Needed: the right-hand crank of an exercise cycle, 4,000 a year. Distances are outboard from the crank's inner face, along the spindle axis.

- Spindle end: square taper, 2 degrees a side, 16.4 mm across at 0 and narrowing toward 15 mm at 20 mm. The spindle itself stops at 18 mm, which leaves 2 mm for drawing up. An M8 bolt with a 20 mm flange draws the crank on.
- A standard M22 x 1 puller must be able to take it off.
- Pedal: 9/16 in x 20 right-hand thread, 170 mm from the spindle axis, seating at 43 mm.
- A fixed guard stands at 15 mm everywhere beyond 65 mm radius. The arm must clear it.
- Load: a 150 kg rider's 1,500 N on the pedal, 61 mm outboard of its seat.
- Sweat, and knocks from shoes.

The pedal load both bends and twists the arm. Close to the hub it gives 1,500 x 0.145 = 217 N m of bending and, acting 82 mm outside the arm's middle, 123 N m of twist. A 29 x 13 mm section sees roughly 120 MPa and 100 MPa from these, about 210 MPa combined.

I forge it in 42CrMo4, which holds that with a wide margin under repeated load. The arm has 6 degrees of draft to both sides of its middle plane and narrows to 22 mm at the pedal. It swings outward between 25 and 80 mm radius, and so passes over the guard.

The hub is 36 mm across and 30 mm deep. Its first 20 mm hold the broached square socket. The last 10 mm are a recess for the bolt's flange, with 8.5 mm of M22 x 1 thread for the puller. The eye is 29 mm across and 16 mm deep, tapped right through. Black paint covers the outside.

The model, in FreeCAD:

```python
"""Right crank. z runs outboard along the spindle axis, and the crank's inner face, the brief's datum, is at z = 44."""

from math import cos, radians, sin, tan

import FreeCAD as App
import Part
from FreeCAD import Vector

SPINDLE_END = 62
SQUARE = 15
TAPER = 2
DRAW_UP = 2
CRANK_L, CRANK_IN, CRANK_OUT, CRANK_HUB, RECESS_Z = 170, 44, 74, 36, SPINDLE_END + DRAW_UP
PULLER_D = 22
PULLER_PITCH = 1
PULLER_DEPTH = 8.5
EYE_D = 29
EYE_IN = 71
EYE_OUT = 87
PEDAL_THREAD = 9 / 16 * 25.4
ARM_T, ARM_DRAFT = 13, 6
ARM = [(0, 29, 66), (25, 29, 66), (80, 26, 79), (CRANK_L, 22, 79)]  # radius, width, middle plane


def rod(d, z0, z1, x=0):
    return Part.makeCylinder(d / 2, z1 - z0, Vector(x, 0, z0))


def taper_half(z):
    """Half the width of a crank's square socket at z."""
    return SQUARE / 2 + (RECESS_Z - z) * tan(radians(TAPER))


def arm_section(r, width, middle):
    """The arm's drafted section at radius r, with its corners rounded."""
    top = width / 2 - ARM_T / 2 * tan(radians(ARM_DRAFT))
    fillet = 2.5
    # centre of a corner's arc, from the middle of the section
    cy = top - fillet * tan(radians((90 - ARM_DRAFT) / 2))
    cz = ARM_T / 2 - fillet

    def corner(side, face):
        """Start, middle and end of a corner's arc, counterclockwise."""
        angles = [ARM_DRAFT, (ARM_DRAFT + 90) / 2, 90]
        if side != face:
            angles.reverse()
        return [
            Vector(r, side * (cy + fillet * cos(radians(a))), middle + face * (cz + fillet * sin(radians(a))))
            for a in angles
        ]

    right = Vector(r, width / 2, middle)
    left = Vector(r, -width / 2, middle)
    a, b, c, d = corner(1, 1), corner(-1, 1), corner(-1, -1), corner(1, -1)
    curves = [
        Part.LineSegment(right, a[0]),
        Part.Arc(*a),
        Part.LineSegment(a[2], b[0]),
        Part.Arc(*b),
        Part.LineSegment(b[2], left),
        Part.LineSegment(left, c[0]),
        Part.Arc(*c),
        Part.LineSegment(c[2], d[0]),
        Part.Arc(*d),
        Part.LineSegment(d[2], right),
    ]
    return Part.Wire([curve.toShape() for curve in curves])


def crank_forging():
    """The crank as forged."""
    slope = tan(radians(ARM_DRAFT))
    forging = Part.makeLoft([arm_section(*station) for station in ARM], True, True)
    for (x, _, middle), d, low, high in ((ARM[0], CRANK_HUB, CRANK_IN, CRANK_OUT), (ARM[-1], EYE_D, EYE_IN, EYE_OUT)):
        lower = Part.makeCone(d / 2 - (middle - low) * slope, d / 2, middle - low, Vector(x, 0, low))
        upper = Part.makeCone(d / 2, d / 2 - (high - middle) * slope, high - middle, Vector(x, 0, middle))
        forging = forging.fuse(lower.fuse(upper))
    return forging


# the wedge narrows along y, so it is stood up along z
wide, narrow = taper_half(CRANK_IN), taper_half(RECESS_Z)
socket = Part.makeWedge(
    -wide, CRANK_IN, -wide, -narrow, -narrow,
    wide, RECESS_Z, wide, narrow, narrow,
).rotated(Vector(0, 0, 0), Vector(1, 0, 0), 90)

crank = (
    crank_forging()
    .cut(rod(PULLER_D - PULLER_PITCH, RECESS_Z, CRANK_OUT))
    .cut(rod(PULLER_D, CRANK_OUT - PULLER_DEPTH, CRANK_OUT))
    .cut(socket)
    .cut(rod(PEDAL_THREAD, EYE_IN, EYE_OUT, x=CRANK_L))
)

result = crank
Part.show(result)
```
